Overload protection in an 8 A breaker comes from an element that the pole's own current heats until it pushes a release rod down: it must hold at 8.4 A and trip on a lasting 10.4 A, in air that starts at 30 °C. It is brazed under a bronze shelf, whose front edge is zero and whose flat reaches 5 mm back; a flexible lead joins its upper side 26.5 mm ahead, and the rod, 29.55 to 31 mm ahead, has a slot 6.4 mm wide and 1.2 high for its tip. The latch is expected to let go when the rod has moved 1.1 to 1.6 mm, each pole may spend about 0.4 W here at 8 A, and the yearly quantity is 600,000.

The element has to turn a small difference in current into a usable difference in travel. It is a plain strip, 37.3 × 6 × 1 mm, blanked from TB20110 bimetal with the side that expands more on top, so it bends down onto the rod.

Current flows through 29.2 mm of it. At 1.1 µΩm and 6 mm² that is 5.4 mΩ, or 0.34 W at 8 A, so it needs no separate heater.

Only the last 2.6 mm are brazed, which leaves 34.7 mm free. The rod's front face is 33.7 mm from the braze, and there the strip moves about 20.8 × 10⁻⁶ × 33.7² / 1 = 0.024 mm per kelvin, so 1.6 mm takes some 68 K. Heat grows with the square of the current, so 1.6 mm at 10.4 A means about 1.05 mm at 8.4 A. That margin is narrow; each pole has to be calibrated and tested.

The strip has 0.2 mm a side in the rod's slot and reaches 1 mm past the rod, so it stays engaged.

The model, in build123d:

```python
"""Bimetal. The shelf's front edge is at y = -10, and ahead is -y; z runs up from the strip's underside."""

from build123d import *

BIMETAL_T, BIMETAL_W, BIMETAL_ENDS = 1, 6, (-42, -4.7)


def box(y0, z0, y1, z1, r=0):
    return [(y0, z0, r), (y1, z0, r), (y1, z1, r), (y0, z1, r)]


def pad(points, start, end, draft=0, mode=Mode.ADD, plane=Plane.YZ):
    """Feature: an outline of corners (u, v) or (u, v, radius) in the plane, extruded from start to end."""
    base = Plane(plane.offset(start).origin, z_dir=plane.z_dir * (end - start))
    with BuildSketch(plane.offset(start)) as sketch:
        Polygon(*[p[:2] for p in points], align=None)
        for u, v, r in (p for p in points if len(p) > 2 and p[2]):
            fillet(sketch.vertices().sort_by_distance((u, v, 0))[0], r)
    prism = extrude(sketch.sketch, abs(end - start), base.z_dir, mode=Mode.PRIVATE).solid()
    add(prism.draft(prism.faces().filter_by(base, reverse=True), base, draft) if draft else prism, mode=mode)


BIMETAL = box(-BIMETAL_W / 2, BIMETAL_ENDS[0], BIMETAL_W / 2, BIMETAL_ENDS[1], 0.5)

with BuildPart() as bimetal:
    pad(BIMETAL, 0, BIMETAL_T, plane=Plane.XY)

result = bimetal.part
```
